Lid under a drone's motor housing. It carries the speed controller, takes away its heat and, on some arms, holds a spray rod.

Datum: motor axis on the lid's gasket face, x outward, z up; mm.
- Rim: x from -49 to 47, 58 wide, outer corners cut by 6; M3 threads at x = -43.5 and 41.5, y = ±23.5. A gasket lies between.
- Board: underside at z = 10, M3 screws at (-39, ±11.5) and (39.5, ±7).
- Its hot transistors cover 22 x 40 round x = 19. A 1 mm thermal pad there is to be squeezed to 0.8.
- Rod: a rubber mount with an M6 stud, 8 long, enters from below at x = 34.
- The housing breathes through a 10 mm membrane stuck inside at (-15, 0).
- Rotor wash, spray and air at 40 °C outside; no leak path inward.
- Make 1,200 a year.

Heat has to go from the transistors to the air through one piece of metal, so the lid is milled from solid 6061-T6. A raised block of 22 x 40 mm ends 0.8 mm under the board and squeezes the pad.

Outside, five grooves 4 mm wide and 3 mm deep add about a third to the plain area of the face. They leave 2 mm of the 5 mm plate.

Every thread is blind, because a through hole would let spray in. The board stands on four 6 mm bosses, 10 mm high, with 8 mm of M3 thread. The rod's stud needs more depth than the plate has, so a sill 7 mm high stands over it inside. That gives 9.5 mm of M6 thread and leaves 1 mm closed at the end. The 5 mm hole under this thread must be milled flat at its full depth of 11 mm, with any drill stopped short: the point of a 118° drill would reach 1.5 mm further and break through into the housing. The only opening into the housing's room is a 2.5 mm breather under the membrane. The lid is anodised.

The model, in FreeCAD:

```python
"""Pod cover. The controller's heat sink, with blind threads only; its origin lies on the gasket's seat."""

import FreeCAD as App
import Part
from FreeCAD import Vector

ROTOR_R = 825
JOINT_R = 402  # from the drone's middle to the joint in its folding arm
CLEAR = {3: 3.4, 4: 4.5, 5: 5.5}
PITCH = {3: 0.5, 4: 0.7, 5: 0.8, 6: 1}
FLANGE_LEN = 13
TUBE_LEN = 360
TUBE_R = JOINT_R + FLANGE_LEN
POD_IN = TUBE_R + TUBE_LEN + 1 - ROTOR_R  # the rim's inner end, from the motor axis; the arm's tube stops 1 mm before it
POD_OUT = 47
POD_W = 58
POD_CORNER = 6
COVER_T, COVER_THREAD, FIN_DEPTH, FIN_GAP, FIN_SPAN, FIN_YS = 5, 8, 3, 4, (-38, 20), range(-12, 13, 6)
COVER_INSET = 5.5
COVER_SCREWS = [(x, side * (POD_W / 2 - COVER_INSET)) for x in (POD_IN + COVER_INSET, POD_OUT - COVER_INSET) for side in (-1, 1)]
ESC_L = 86
ESC_LIFT = 10
ESC_BOSS_D = 6
ESC_SCREWS = [(x, side * y) for x, y in ((-39, 11.5), (39.5, 7)) for side in (-1, 1)]
PAD_X = 19
PAD_SIZE = (22, 40)
PAD_GAP = 0.8
BREATHER_AT = (-15, 0)
BREATHER_D = 2.5
SILL_H, SILL_W, SILL_THREAD, SILL_HOLE = 7, 22, 9.5, 11  # round the rod's blind thread
ROD_X = 34
STUD_D = 6
UP, DOWN = Vector(0, 0, 1), Vector(0, 0, -1)


def prism(side, z, height):
    """Extrude the outline given by one side's points and their mirror image across the x axis."""
    points = side + [(x, -y) for x, y in side[::-1]]
    wire = Part.makePolygon([Vector(x, y, z) for x, y in points + points[:1]])
    return Part.Face(wire).extrude(UP * height)


def fin_slot(y):
    (x0, x1), r, z = FIN_SPAN, FIN_GAP / 2, -COVER_T
    a, b = Vector(x0, y - r, z), Vector(x1, y - r, z)
    c, d = Vector(x1, y + r, z), Vector(x0, y + r, z)
    wire = Part.Wire([
        Part.LineSegment(a, b).toShape(),
        Part.Arc(b, Vector(x1 + r, y, z), c).toShape(),
        Part.LineSegment(c, d).toShape(),
        Part.Arc(d, Vector(x0 - r, y, z), a).toShape(),
    ])
    return Part.Face(wire).extrude(UP * FIN_DEPTH)


def through_hole(x, y, diameter):
    return Part.makeCylinder(diameter / 2, COVER_T + 2, Vector(x, y, -COVER_T - 1))


y = POD_W / 2
cover = prism([(POD_IN, -y), (POD_OUT - POD_CORNER, -y), (POD_OUT, POD_CORNER - y)], -COVER_T, COVER_T)

bosses = [Part.makeCylinder(ESC_BOSS_D / 2, ESC_LIFT, Vector(x, y, 0)) for x, y in ESC_SCREWS]
pad = Part.makeBox(*PAD_SIZE, ESC_LIFT - PAD_GAP, Vector(PAD_X - PAD_SIZE[0] / 2, -PAD_SIZE[1] / 2, 0))
sill = prism([(PAD_X + PAD_SIZE[0] / 2, PAD_SIZE[1] / 2), (ESC_L / 2, SILL_W / 2)], 0, SILL_H)
cover = cover.multiFuse(bosses + [pad, sill]).removeSplitter()

rod_at = Vector(ROD_X, 0, -COVER_T)
cuts = [
    Part.makeCylinder(STUD_D / 2, SILL_THREAD, rod_at),
    Part.makeCylinder((STUD_D - PITCH[STUD_D]) / 2, SILL_HOLE, rod_at),
]
cuts += [fin_slot(y) for y in FIN_YS]
for x, y in ESC_SCREWS:
    top = Vector(x, y, ESC_LIFT)
    cuts.append(Part.makeCylinder(3 / 2, COVER_THREAD, top, DOWN))
    cuts.append(Part.makeCylinder((3 - PITCH[3]) / 2, COVER_THREAD + 2, top, DOWN))
cuts += [through_hole(x, y, CLEAR[3]) for x, y in COVER_SCREWS]
cuts.append(through_hole(*BREATHER_AT, BREATHER_D))

for tool in cuts:
    cover = cover.cut(tool)

result = cover
Part.show(result)
```
